A rubber track is tightened by pushing its front wheel forward. The wheel's 20 mm axle passes through a 20.5 mm high slot in a plate on each side, and outside each plate sits the piece to be designed, which joins the axle to an M12 rod pointing rearward. The rod's axis meets the axle's at a right angle, 18 mm out from the plate's outer face. The axle's nut clamps the piece against the plate, and is eased for adjustment. A guard's inner face lies 39 mm from the plate, and the axle's 8 mm head must fit in between as well. The rod pushes with up to 3 kN. Mud and water reach everything. Four per machine, 800 a year; left and right should be the same.

A block sawn from 30 mm square S235 bar needs only two holes. Its 30 mm along the axle, plus the 8 mm head, fit in the 39 mm before the guard. Its 30 mm of height laps the slot by 4.75 mm above and below, so the nut can clamp it to the plate.

The axle's hole is 20.5 mm. The rod's hole is drilled and tapped M12 from the rear end until it breaks into the axle's hole, so there is no blind thread to bottom out. With 28 mm from the axle's centre to the tail, nearly 18 mm of thread is left, some 1.5 diameters; ahead of the axle 20 mm is enough.

The rod must lie 18 mm from the plate, so its hole is 3 mm off the block's middle, outward. The block is symmetrical in height, so turning it over serves the other side.

The model, in build123d:

```python
"""Tension eye. The origin lies on the axle's axis, 15 mm out from the plate; x points forward, and z outward along the axle."""

from build123d import *

X = Vector(1, 0, 0)
AXLE_HOLE = 20.5
EYE_W, EYE_NOSE, EYE_TAIL, EYE_ROD = 30, 20, 28, 3  # the rod lies outward of the eye's middle, 18 from the plate
ROD_D = 12

with BuildPart() as eye:
    with Locations(((EYE_NOSE - EYE_TAIL) / 2, 0, 0)):
        Box(EYE_NOSE + EYE_TAIL, EYE_W, EYE_W)
    Hole(AXLE_HOLE / 2)
    with Locations(Plane((-EYE_TAIL, 0, EYE_ROD), z_dir=-X)):
        Hole(ROD_D / 2, EYE_TAIL)

result = eye.part
```
